- Rear guard of a slewing machine body. It carries an 8 kg oil cooler and the stop button, and lets air through.
- Datum: slewing axis, centre line, baseplate rim.
- Cooler: its face 672 behind the axis, core from 255 right to 20 left, 6 to 296 up. M8 at 243 right and 8 left, 18 and 276 up.
- A motor's fan end stands behind the left half.
- Body sides: outer faces 362 from the centre line, M8 at 532 behind, 118 and 258 up. Side covers lie on the same faces and begin 518 behind.
- Stop button: 22.3 mm hole, 70 left, 254 up; head 40 mm.
- A 25 mm tube hoop is welded on behind, its legs 202 either side.
- Supply lead leaves on the right, 578 behind, 63 up; grommet hole 34 mm.
- Hood edge 321 up. Nothing may pass a 735 mm radius about the axis.
- Rubble, spray; 150 a year.

Square corners would stand 767 mm from the axis, outside the swing circle, so the sheet turns in at each end: a flat rear 524 mm wide, two slanting faces and two wings that lap the body's sides. That is one piece of 3 mm S355 with four bends, 310 mm high, which leaves a gap under the hood.

Air passes through slots of 112 × 11 mm, narrow enough to stop rubble, at 15 mm pitch so that 4 mm bars remain. Thirty of them lie over the cooler: 30 × 1,206 mm² is 45% of its 275 × 290 core, though the hoop's leg shades about a tenth of that. Twenty-six more serve the motor's side, where the two top rows are left out to give the stop button solid metal.

The cooler's and wings' holes are 9 mm for M8. The lead's hole is in the right wing only. All else is laser-cut before bending, but the lead's hole ends only 4 mm from a bend, which would pull it out of round, so it is cut with a hole saw after bending.

The part in FreeCAD (millimetres):

```python
"""Grille. x runs forward from the slewing axis, y left from the centre line; the baseplate's rim is at z = 642."""

import math
import FreeCAD as App
import Part
from FreeCAD import Vector

X, Y, Z = Vector(1, 0, 0), Vector(0, 1, 0), Vector(0, 0, 1)


def grid(across, up):
    return [(a, b) for a in across for b in up]


CLEAR = {3: 3.4, 4: 4.5, 5: 5.5, 6: 6.6, 8: 9, 10: 11, 12: 13.5, 16: 17.5}
PLAN_W = 780
COOLER_BOLTS = grid((-243, 8), (660, 918))
COVER_Y = 362
GRILLE_X, GRILLE_T, GRILLE_BEND, GRILLE_Z = -675, 3, 6, (646, 956)
GRILLE = [(-521, COVER_Y + GRILLE_T), (-604, COVER_Y + GRILLE_T), (GRILLE_X, 262), (GRILLE_X, -262), (-604, -COVER_Y - GRILLE_T), (-521, -COVER_Y - GRILLE_T)]
GRILLE_ROWS, GRILLE_SLOT = range(680, 900, 15), (112, 11)
GRILLE_SLOTS = grid((-177, -59), GRILLE_ROWS) + grid((59, 177), GRILLE_ROWS[:-2])
GRILLE_SCREWS, LEAD_HOLE, LEAD_HOLE_D = [(-532, 760), (-532, 900)], (-578, 705), 34
STOP_AT, STOP_HOLE = (70, 896), 22.3  # IEC 60947-5-1 panel hole


def outline(nodes, z):
    """A level face through corners (x, y) and rounded corners (x, y, radius)."""
    points = [Vector(n[0], n[1], z) for n in nodes]
    corners = []
    for k, (node, p) in enumerate(zip(nodes, points)):
        if len(node) == 3:
            r = node[2]
            before = (points[k - 1] - p).normalize()
            after = (points[(k + 1) % len(points)] - p).normalize()
            half = (math.pi - before.getAngle(after)) / 2
            back = r * math.tan(half)
            middle = p + (before + after).normalize() * (r / math.cos(half) - r)
            corners.append((p + before * back, middle, p + after * back))
        else:
            corners.append((p,))
    edges = []
    for corner, following in zip(corners, corners[1:] + corners[:1]):
        if len(corner) == 3:
            edges.append(Part.Arc(*corner).toShape())
        edges.append(Part.LineSegment(corner[-1], following[0]).toShape())
    return Part.Face(Part.Wire(edges))


def folded(path, t, r, z):
    """The section of a bent sheet: the path is one of its faces, the metal lies to the left, r is the inside radius."""
    points = [Vector(x, y, 0) for x, y in path]
    lefts = [Z.cross(b - a).normalize() for a, b in zip(points, points[1:])]
    first, last = points[0] + lefts[0] * t, points[-1] + lefts[-1] * t
    near, far = [path[0]], [(first.x, first.y)]
    for p, a, b in zip(points[1:], lefts, lefts[1:]):
        q, outside = p + (a + b) * (t / (1 + a.dot(b))), a.cross(b).z > 0
        near.append((p.x, p.y, r + t * outside))
        far.append((q.x, q.y, r + t * (not outside)))
    return outline([*near, path[-1], (last.x, last.y), *far[::-1]], z)


def slot(y, z):
    """The cutter of one slot through the front of the grille."""
    long, high = GRILLE_SLOT
    end, r = (long - high) / 2, high / 2
    a, b = Vector(GRILLE_X, y - end, z - r), Vector(GRILLE_X, y + end, z - r)
    c, d = Vector(GRILLE_X, y + end, z + r), Vector(GRILLE_X, y - end, z + r)
    wire = Part.Wire([
        Part.LineSegment(a, b).toShape(),
        Part.Arc(b, Vector(GRILLE_X, y + end + r, z), c).toShape(),
        Part.LineSegment(c, d).toShape(),
        Part.Arc(d, Vector(GRILLE_X, y - end - r, z), a).toShape(),
    ])
    return Part.Face(wire).extrude(X * GRILLE_T)


grille = folded(GRILLE, GRILLE_T, GRILLE_BEND, GRILLE_Z[0]).extrude(Z * (GRILLE_Z[1] - GRILLE_Z[0]))

cuts = [slot(y, z) for y, z in GRILLE_SLOTS]
cuts += [Part.makeCylinder(CLEAR[8] / 2, GRILLE_T, Vector(GRILLE_X, y, z), X) for y, z in COOLER_BOLTS]
cuts.append(Part.makeCylinder(STOP_HOLE / 2, GRILLE_T, Vector(GRILLE_X, *STOP_AT), X))
cuts += [Part.makeCylinder(CLEAR[8] / 2, 2 * PLAN_W, Vector(x, -PLAN_W, z), Y) for x, z in GRILLE_SCREWS]
cuts.append(Part.makeCylinder(LEAD_HOLE_D / 2, PLAN_W, Vector(LEAD_HOLE[0], 0, LEAD_HOLE[1]), -Y))

result = grille.cut(cuts)
Part.show(result)
```
